Under each corner of a floating table top hangs an air chamber. The part wanted closes its lower side round a rolling diaphragm, and is what the top lands on when the air fails. Depths count down from its joint with the chamber.

- Chamber: a 133 mm flange with a pilot of 97.8 mm, 1.5 mm long, and six blind M5 threads, 7 mm deep, on a 114 mm circle. Under the pilot a lip, 92 mm across, reaches down to 3.1 mm and keeps the diaphragm's bead from slipping inward.
- Diaphragm: 0.5 mm thick, rolls between a 70 mm piston and an 80 mm bore. Its outer rim is 97 mm across, with a bead 2.4 mm high to be squeezed to 2.0 mm. The fold hangs to 19.5 mm, and to 22.5 mm at the top of the stroke.
- Landing: a fixed plate lies at 34 mm. The top may drop 6 mm onto it, on a 2 mm rubber pad of 130 x 82 mm.
- Loads: 5.5 bar inside at most; 1.94 kN when landed.
- Quantity: 600 a year.

The height follows from the landing: 34 mm less 6 mm of drop and 2 mm of pad leaves 26 mm. That also covers the diaphragm, whose fold stays 3.5 mm inside the bore at the top of the stroke.

I turn it from thick aluminium 6061-T6 tube. The 80 mm bore and the 98 mm recess are cut in one chucking. The diaphragm's rim lies in the recess and its wall rolls in the bore, so an offset between the two would pull it to one side.

The recess is 3.5 mm deep. The pilot fills 1.5 mm of it, and the 2.0 mm left squeezes the bead to a metal stop. The chamber's lip ends 0.4 mm above the recess's floor and clamps the 0.5 mm diaphragm there. A 2 mm radius leads the diaphragm from the recess into the bore.

Six holes take M5 x 20 screws from below. Counterbores 11.5 mm deep leave 14.5 mm under the heads, so 5.5 mm of thread engages and no head can touch the landing plate. The outside is 130 mm, as wide as the pad, which then sees only about 0.26 MPa (1940 N on 7500 mm²).

The model, in build123d:

```python
"""Piston ring. The diaphragm rolls in its bore; its recess takes the outer bead and the chamber's pilot.
z counts up from the lower face, which takes the pad; the joint with the chamber lies at z = 26."""

from build123d import *

CLEAR = {3: 3.4, 4: 4.5, 5: 5.5, 6: 6.6, 8: 9, 10: 11}  # clearance holes by thread
EDGE = 0.5  # chamfer on turned edges
RING_D, RING_H = 130, 26
BORE = 80
RING_CIRCLE = 114
RING_SINK = 11.5
RING_SINK_D = 10
GLAND_H = 2
PILOT_H = 1.5
BEAD_D = 98
RING_R = 2


def turned(*profile):
    """A body of revolution about z from points (r, z); a third number rounds that corner."""
    with BuildPart(mode=Mode.PRIVATE) as body:
        with BuildSketch(Plane.XZ) as section:
            Polygon(*(p[:2] for p in profile), align=None)
            for r, z, radius in (p for p in profile if len(p) == 3):
                fillet(section.vertices().sort_by_distance((r, z, 0))[0], radius)
        revolve(section.sketch, Axis.Z)
    return body.part


def diaphragm_ring(d, h, bore, bore_r, recess):
    r, seat = d / 2, h - PILOT_H - GLAND_H
    return turned((bore / 2, EDGE), (bore / 2 + EDGE, 0), (r - EDGE, 0), (r, EDGE), (r, h - EDGE), (r - EDGE, h), (recess / 2 + 0.3, h), (recess / 2, h - 0.3), (recess / 2, seat), (bore / 2, seat, bore_r))


with BuildPart() as piston_ring:
    add(diaphragm_ring(RING_D, RING_H, BORE, RING_R, BEAD_D))
    with Locations(Rot(180, 0, 0)), PolarLocations(RING_CIRCLE / 2, 6):
        CounterBoreHole(CLEAR[5] / 2, RING_SINK_D / 2, RING_SINK)

result = piston_ring.part
```
